The dust bin of a cleaning robot slides out at the rear. You design its lower half, up to a cemented and screwed seam at z = 46.5. 300,000 a year.

Datum: body centre and floor; x rearward, y right.

- Bay: front x = 48.7; half width 101 mm, and 103.8 mm above rails at z = 26.4; flared behind x = 93. Outside: radius 163.5 mm, belly z = 10.
- Door: 172 mm wide, on 2 mm pins at x = 55, z = 13.5. Dirt enters through its port at y = -7 to 53, z = 30 to 46. Behind the door the bin has its mouth, at y = -33 to 80 above z = 22, through which it is emptied.
- Filter: 62 × 20 × 37.5 mm, slid in from the front at y = -32 to -12.
- Blower: 58 mm across at (85.5, -67), on rubber grommets at z = 42, at (61, -91.5), (61, -42.5) and (110, -42.5). It blows rearward at y = -90 to -74.
- Release plate: 41 mm wide, x = 141 to 143, slides down 3.5 mm onto your part; spring at x = 151.
- Two contact clips, 6 mm wide, at y = -72 and -81.

Full, the bin weighs 0.5 kg.

The base must part dust from clean air and still come out of one tool, so I mould it in ABS with 2.2 mm walls and every partition standing upright. Its outside stays 0.5 mm clear of the bay. Ledges above the rails carry it, and they start with a 3 mm ramp, so a bin offered low climbs on.

A wall at y = -33.4 separates dust from the fan's side, with a window for the filter. A rail and a rib guide the filter. Another wall has the opening for the blower's outlet, and four louvres in the outer wall let the air out. Three posts carry the grommets.

At the seam a lip, 2 mm high and 0.8 to 1 mm thick, runs along the outer wall, the filter's wall and the release's pocket. It locates the upper half and lengthens the path for leaks.

From below come a groove for the door's hinge, four screw wells and a finger grip 59 mm wide. Shallow notches in the front wall's edge seat the contact clips. Slides form only louvres and hinge holes.

CAD program (CadQuery, mm):

```python
"""Bin base."""

import math
import cadquery as cq

WALL = 2.2
COVE, THIN_COVE = WALL / 2, 0.8                 # inside corners have a radius of half the wall
DRAFT = 0.6
LEAN = math.tan(math.radians(DRAFT))
RELIEF = 0.5                                    # room for a gate's vestige
SIDES = (-1, 1)                                 # left, right
SMALL_CLEAR = 2.4
BODY_R, HEIGHT = 163.5, 74
BELLY, UNDER = 10, 8                            # floor clearance; level at which the pockets' steel starts
REAR_FLAT_R, RIM_Z = 136, 21.5
CHASSIS_Z = 26.4
DECK_Z = 69.3
BAY_X = 48.7
BAY_HALF = 101
BAY_WIDE = 103.8
BAY_KNEE, BAY_FLARE = 93, 0.71                  # where the bay's sides turn outward, and their slope
RAMP_L = 12
RAMP_H = 3
PIN_D = 2
PIN_SEAT = PIN_D - 0.03
XZ, YZ = cq.Plane.named("XZ").location, cq.Plane.named("YZ").location


def polar(r, angle, about=(0, 0)):
    return about[0] + r * math.cos(math.radians(angle)), about[1] + r * math.sin(math.radians(angle))


BIN_GAP = 0.5
BIN_SEAM = 46.5
BIN_TOP = 66.8
BIN_FACE_X = 52.8
BIN_X = BAY_X + BIN_GAP
LOUVRES_Z, LOUVRE_H, LOUVRE_ANGLES = (29.4, 34.1, 38.8, 43.5), 2.8, (-41.8, -24)
BIN_SCREWS, BIN_SCREW_SEAT = ((147.5, 42.5), (110, 105)), 2
GRIP_X, GRIP_HALF, GRIP_STEP_Y, GRIP_Z, PLUG_X = 139, 29.5, 21, 20.5, 151
RELEASE_HALF, RELEASE_Z, RELEASE_TRAVEL, RELEASE_X = 17.7, (39.5, 60), 3.5, 141
DOOR_HINGE = (55, 13.5)
DOOR_HALF = 86
GROOVE = (62, 17)
BIN_MOUTH_Y, BIN_MOUTH_Z = (-33.4, 80), (22, 60)
MOUTH_FLARE = 1.5                               # the mouth's sides lean by this much from the seam, over 3 degrees
FILTER_X, FILTER_Y, FILTER_T, FAN_WALL_X = (59, 121), -32.3, 20, 116
FILTER_ENTRY_X = 56
LIP_H, LIP_T = 2, 1                             # the step in the bin's seam
FAN_AT = (85.5, -67)
FAN_EAR = 24.5
FAN_EAR_Z = 42
FAN_OUTLET = (-90, -74, 39, 53)
CONTACTS_Y = (-72, -81)
CONTACT_W = 5


def rect(x0, x1, y0, y1, r=0):
    return [(x0, y0, r), (x1, y0, r), (x1, y1, r), (x0, y1, r)]


def about(x, y, length, width, r=0):
    return rect(x - length / 2, x + length / 2, y - width / 2, y + width / 2, r)


def sided(points, side):
    return [(p[0], side * p[1], *p[2:]) for p in points]


def both(points):
    return [p for side in SIDES for p in sided(points, side)]


def whole(half):
    """A closed outline from its +y half."""
    return [*half, *sided(half, -1)[::-1]]


def grown(points, grow):
    """Corners (x, y, radius) of an outline that is moved outward by grow."""
    spots, out = [cq.Vector(p[0], p[1], 0) for p in points], []
    hand = math.copysign(1, sum(a.cross(b).z for a, b in zip(spots, spots[1:] + spots[:1])))
    for k, p in enumerate(spots):
        a, b = (p - spots[k - 1]).normalized(), (spots[(k + 1) % len(spots)] - p).normalized()
        q = p + cq.Vector((a + b).y, -(a + b).x, 0) * (hand * grow / (1 + a.dot(b)))
        r = points[k][2] if len(points[k]) > 2 else 0
        out.append((q.x, q.y, r and max(r + grow * math.copysign(1, hand * a.cross(b).z), 0.2)))
    return out


def outline(points, z=0.0, grow=0.0):
    """A wire of lines and corner radii at height z."""
    corners = grown(points, grow)
    spots, ends, edges = [cq.Vector(x, y, z) for x, y, _ in corners], [], []
    for k, p in enumerate(spots):
        a, b, r = (spots[k - 1] - p).normalized(), (spots[(k + 1) % len(spots)] - p).normalized(), corners[k][2]
        if r:
            half = a.getAngle(b) / 2
            ends.append((p + a * (r / math.tan(half)), p + (a + b).normalized() * (r / math.sin(half) - r), p + b * (r / math.tan(half))))
        else:
            ends.append((p, None, p))
    for k, (start, middle, end) in enumerate(ends):
        if middle is not None:
            edges.append(cq.Edge.makeThreePointArc(start, middle, end))
        if (ends[(k + 1) % len(ends)][0] - end).Length > 1e-5:
            edges.append(cq.Edge.makeLine(end, ends[(k + 1) % len(ends)][0]))
    return cq.Wire.assembleEdges(edges)


def inside_corners(part):
    """The sharp edges in which two faces of a part close in on each other."""
    found = []
    for edge in part.Edges():
        faces = edge.ancestors(part, "Face").Faces()
        at = edge.positionAt(0.5)
        a, b = faces[0].normalAt(at).normalized(), faces[-1].normalAt(at).normalized()
        if a.dot(b) < 0.7:
            beside = at + (a - b * a.dot(b)) * 0.05
            if faces[-1].distance(cq.Vertex.makeVertex(*beside.toTuple())) < 0.01:
                found.append(edge)
    return found


def block(points, z0, z1, grow=0.0, draft=DRAFT):
    """A drafted extrusion: the outline at z0, narrowing toward z1."""
    if not draft:
        return cq.Solid.extrudeLinear(outline(points, z0, grow), [], cq.Vector(0, 0, z1 - z0))
    return cq.Solid.makeLoft([outline(points, z0, grow), outline(points, z1, grow - abs(z1 - z0) * math.tan(math.radians(draft)))], True)


def peg(at, d, z0, z1, draft=DRAFT):
    """A drafted boss or core pin: d across at z0, narrowing toward z1."""
    plane, h = cq.Plane((at[0], at[1], z0), (1, 0, 0), (0, 0, math.copysign(1, z1 - z0))), abs(z1 - z0)
    solid = cq.Solid.makeCone(d / 2, d / 2 - h * math.tan(math.radians(draft)), h) if draft else cq.Solid.makeCylinder(d / 2, h)
    return solid.moved(plane.location)


def hole(at, d, z0, z1):
    return peg(at, d, z0, z1, 0)


def block_x(points, x0, x1, **more):
    return block(points, x0, x1, **more).moved(YZ)


def block_y(points, y0, y1, **more):
    return block(points, -y0, -y1, **more).moved(XZ)


def peg_y(at, d, y0, y1, draft=DRAFT):
    return peg(at, d, -y0, -y1, draft).moved(XZ)


def joined(solids):
    return solids[0].fuse(*solids[1:]).clean()


def turned(points, inset=0.0):
    """A section (r, z), revolved about z; what lies on the axis stays there."""
    section = outline([(p[0] and q[0], *q[1:]) for p, q in zip(points, grown(points, -inset))]).moved(XZ)
    return cq.Solid.revolve(section, [], 360, cq.Vector(0, 0, 0), cq.Vector(0, 0, 1))


def bay(half, front=BAY_X):
    """The bin's bay in plan."""
    flare = BAY_HALF + 32 * BAY_FLARE
    return whole([(front, half), (BAY_KNEE + (half - BAY_HALF) / BAY_FLARE, half), (BAY_KNEE + 32, flare), (175, flare)])


def bin_plan(half):
    face, notch = BIN_FACE_X - BIN_GAP, DOOR_HALF
    right = bay(half)[:4]
    return whole([(face, notch), (BAY_X, notch), *right])


def bin_body(inset):
    """Both halves' outer body: it is wider above the rails on which it slides, and these ledges start with a ramp."""
    ledge = CHASSIS_Z + 0.05 + inset
    ramp = block_y([(BIN_X - RAMP_L, ledge - RAMP_H), (BIN_X + 2 * RAMP_L, ledge - RAMP_H), (BIN_X - RAMP_L, ledge + 2 * RAMP_H)], -BODY_R, BODY_R, draft=0)
    grow, seam = -BIN_GAP - inset, [(BODY_R, BIN_SEAM)]
    if inset == 0:
        seam = [(BODY_R, BIN_SEAM - 0.3), (BODY_R - 0.3, BIN_SEAM), (BODY_R, BIN_SEAM + 0.3)]
    body = joined([
        block(bin_plan(BAY_HALF), BIN_SEAM, UNDER, grow),
        block(bin_plan(BAY_WIDE), BIN_SEAM, ledge, grow).cut(ramp).clean(),
        block(bin_plan(BAY_WIDE), BIN_SEAM, DECK_Z, grow),
    ])
    bowl = turned([(0, BELLY), (REAR_FLAT_R, BELLY, inset and 10), (BODY_R - (BIN_SEAM - RIM_Z) * LEAN, RIM_Z), *seam,
                   (BODY_R - (BIN_TOP - BIN_SEAM) * LEAN, BIN_TOP), (0, BIN_TOP)], inset)
    return body.intersect(bowl).clean()


MID_WALL = bin_body(WALL / 2)                   # reaches to the middle of the outer wall


def bin_pockets(wall):
    """The hinge's groove, the finger grip and the screw wells, all open downward."""
    groove = block(rect(40, GROOVE[0], -DOOR_HALF - BIN_GAP, DOOR_HALF + BIN_GAP), UNDER, GROOVE[1] + wall, wall)
    if not wall:
        groove = cq.Workplane(obj=groove).faces(">Z").edges().fillet(THIN_COVE).val()
    return [groove, block(rect(GRIP_X, 175, -GRIP_HALF, GRIP_HALF, 3), UNDER, GRIP_Z + wall, wall),
            *(peg(at, 6 + 1.6 * wall, UNDER, BIN_SEAM - BIN_SCREW_SEAT * (1 - wall / WALL)) for at in both(BIN_SCREWS))]


def louvres(levels):
    y0, y1 = (polar(BODY_R, a)[1] for a in LOUVRE_ANGLES)
    core = hole((0, 0), 2 * (BODY_R - WALL - 0.6), 0, HEIGHT)
    return [block_x(rect(y0, y1, z - LOUVRE_H / 2, z + LOUVRE_H / 2, 1.1), 116, BODY_R, grow=-0.3, draft=-DRAFT).cut(core).clean() for z in levels]


POCKET_HALF = RELEASE_HALF + 3.2
MOUTH_SPAN = (BIN_MOUTH_Y[0] + 0.2 - MOUTH_FLARE, BIN_MOUTH_Y[1])       # at the seam, where the mouth is widest
MOUTH_PLAN = rect(45, BIN_FACE_X + 2.9, *MOUTH_SPAN)
FAN_MOUNTS = [(FAN_AT[0] + a * FAN_EAR, FAN_AT[1] + b * FAN_EAR) for a, b in ((-1, -1), (-1, 1), (1, 1))]
FILTER_RAIL_Y = FILTER_Y + FILTER_T + 0.15
CLIP_W = CONTACT_W + 1
CLIP_NOTCHES = [about(BIN_FACE_X + 1, y, 5, CLIP_W + 0.3) for y in CONTACTS_Y]


def partitions(end):
    """From the seam to the floor: the filter's wall, the fan's wall and the release's pocket."""
    y, half = BIN_MOUTH_Y[0], POCKET_HALF
    plans = [rect(BIN_FACE_X + 1, BODY_R, y - WALL, y), [(FAN_WALL_X, y - 1), (FAN_WALL_X + 1.8, y - 1), (FAN_WALL_X + 1.8, -96.5), (104, -110.3), (102.7, -109), (FAN_WALL_X, -95.7)],
             rect(RELEASE_X - 2.2, RELEASE_X - 0.4, -half - 1.8, half + 1.8), *(sided(rect(RELEASE_X - 1, BODY_R, half, half + 1.8), side) for side in SIDES),
             *(sided(rect(RELEASE_X + 2.4, RELEASE_X + 3.9, RELEASE_HALF + 0.7, half + 1), side) for side in SIDES), rect(FILTER_X[1] + 0.4, FILTER_X[1] + 2, y - 1, FILTER_RAIL_Y + 3.2)]
    return [block(plan, BIN_SEAM, end, draft=-DRAFT) for plan in plans]


def wall_roots(part, least=0):
    """The level corners within a half of the bin, but for the release's pocket, where the button's plate slides."""
    roots = []
    for edge in inside_corners(part):
        at = edge.positionAt(0.5)
        level = edge.Length() > least and abs(edge.tangentAt(0.5).z) < 0.1
        if level and (at.x < RELEASE_X - 1 or abs(at.y) > POCKET_HALF + 0.5) and MID_WALL.isInside(at):
            roots.append(edge)
    return roots


def seam_openings():
    """Plans and sills of the openings that the seam divides. The filter's window has a bevel for the seal to ride over."""
    y, x0, x1 = BIN_MOUTH_Y[0], FILTER_X[0] + 5, FILTER_X[1] - 6
    window = [(x0, y - WALL - 1), (x1, y - WALL - 1), (x1, y - 0.8), (x1 + 3, y + 0.7), (x0, y + 0.7)]
    return [(MOUTH_PLAN, BIN_MOUTH_Z[0]), (window, BIN_MOUTH_Z[0] + 4),
            (rect(FAN_WALL_X - 1, FAN_WALL_X + 3, *FAN_OUTLET[:2]), FAN_OUTLET[2]),
            (rect(155, 170, -RELEASE_HALF - 0.7, RELEASE_HALF + 0.7), RELEASE_Z[0] - RELEASE_TRAVEL - 0.6)]


def bin_windows():
    """The mouth, the filter's window, the fan's outlet and the release's opening."""
    sill = rect(45 + MOUTH_FLARE, BIN_FACE_X + 2.6, MOUTH_SPAN[0] + MOUTH_FLARE, MOUTH_SPAN[1] - MOUTH_FLARE)
    mouth = cq.Solid.makeLoft([outline(MOUTH_PLAN, BIN_SEAM), outline(sill, BIN_MOUTH_Z[0])], True)
    return [mouth, *(block(plan, BIN_SEAM, level) for plan, level in seam_openings()[1:])]


def seam_lip():
    """The base's lip along the outer wall, the filter's wall and the release's pocket. The seam is cemented."""
    y, x, half, top = BIN_MOUTH_Y[0] - WALL, RELEASE_X - 2.2, POCKET_HALF + 1.8, BIN_SEAM + LIP_H

    def within(inset):
        return block(bin_plan(BAY_WIDE), BIN_SEAM, top, -BIN_GAP - inset, 0).intersect(hole((0, 0), 2 * (BODY_R - inset), BIN_SEAM, top)).clean()

    rim = within(WALL - LIP_T).cut(within(WALL)).clean()
    plans = [rect(BIN_FACE_X, BODY_R, y, y + LIP_T), rect(x, x + 0.8, -half, half), *(sided(rect(x, BODY_R, half - 0.8, half), side) for side in SIDES)]
    ribs = joined([block(plan, BIN_SEAM, top, draft=0) for plan in plans]).intersect(within(WALL - LIP_T / 2)).clean()
    return rim.fuse(ribs).clean()


def filter_guides(end):
    """From the floor: the rail that holds the filter against its seal, with a flared entry, and the rib that it slides on."""
    y, x, rear = FILTER_RAIL_Y, FILTER_ENTRY_X, FILTER_X[1] + 1
    rail = [(x, y + 2), (x + 4, y), (rear, y), (rear, y + 1.4), (x + 4.3, y + 1.4), (x, y + 3.5)]
    rib = about((x + rear) / 2, FILTER_Y + FILTER_T / 2, rear - x, 1.4)
    edge = BIN_MOUTH_Z[0] + 0.2
    return [block(rail, edge + 3, end, draft=-DRAFT), block(rib, edge, end, draft=-DRAFT)]


def hinge_holes():
    return [peg_y(DOOR_HINGE, PIN_SEAT, side * (DOOR_HALF - 0.5), side * (BAY_HALF + 1), 0) for side in SIDES]


def make_bin_base():
    floor = BELLY + 0.5
    walls = joined([*bin_pockets(WALL), *partitions(floor)]).intersect(MID_WALL).clean()
    inside = joined([
        *(peg(at, 6.6, FAN_EAR_Z - 4, floor, -DRAFT) for at in FAN_MOUNTS),
        *(block(sided(rect(DOOR_HINGE[0] - 2.2, DOOR_HINGE[0] + 2.2, DOOR_HALF + 1, BAY_HALF), side), floor, DOOR_HINGE[1] + 2.2) for side in SIDES),
        peg((PLUG_X, 0), 6.4, GRIP_Z + 1, GRIP_Z + WALL + 4),
    ]).intersect(MID_WALL).clean()

    base = bin_body(0).cut(bin_body(WALL)).clean()
    base = base.cut(block(about(0, 0, 400, 400), BIN_SEAM, HEIGHT, draft=0)).clean()
    base = base.fillet(COVE, [edge for edge in inside_corners(base) if MID_WALL.isInside(edge.positionAt(0.5))]).clean()
    base = base.fuse(walls).clean()
    base = base.fillet(COVE, wall_roots(base, 30)).clean()
    base = base.fuse(*filter_guides(floor)).clean()
    base = base.fillet(THIN_COVE, wall_roots(base, 50)).clean()
    base = base.fuse(inside).clean()

    gaps = [*(plan for plan, _ in seam_openings()), *CLIP_NOTCHES]
    lip = seam_lip().cut(*(block(plan, BIN_SEAM, BIN_SEAM + LIP_H, 0.1, 0) for plan in gaps)).clean()
    base = base.fuse(lip).clean()
    base = base.cut(*bin_pockets(0), *bin_windows(), *louvres(LOUVRES_Z), *hinge_holes()).clean()

    # a low step at each end of the grip
    skin = bin_body(0.5)
    steps = [block(sided(rect(GRIP_X - 1, BODY_R, GRIP_STEP_Y, GRIP_HALF + 1), side), GRIP_Z + 0.5, GRIP_Z - 0.5, draft=0).intersect(skin).clean() for side in SIDES]
    base = base.fuse(*steps).clean()

    base = base.cut(
        *(hole(at, SMALL_CLEAR, BIN_SEAM - 3, BIN_SEAM) for at in both(BIN_SCREWS)),
        *(peg(at, 3.3, FAN_EAR_Z - 4, GROOVE[1] + 3 if at == FAN_MOUNTS[1] else BELLY + 3) for at in FAN_MOUNTS),
        hole((PLUG_X, 0), 14, GRIP_Z - 1, GRIP_Z + 0.5),
        hole((PLUG_X, 0), 9, GRIP_Z - 1, GRIP_Z + 1),
        peg((PLUG_X, 0), 3.4, GRIP_Z - 1, GRIP_Z + WALL + 2.6),
        *(block(plan, BIN_SEAM - 0.75, BIN_SEAM, draft=0) for plan in CLIP_NOTCHES),
    ).clean()
    # clears the vestige of the release button's gate
    return base.cut(block(about(RELEASE_X + 1, 0, 2.3, 5), GRIP_Z + WALL, GRIP_Z + WALL - RELIEF)).clean()


result = cq.Workplane(obj=make_bin_base())
```
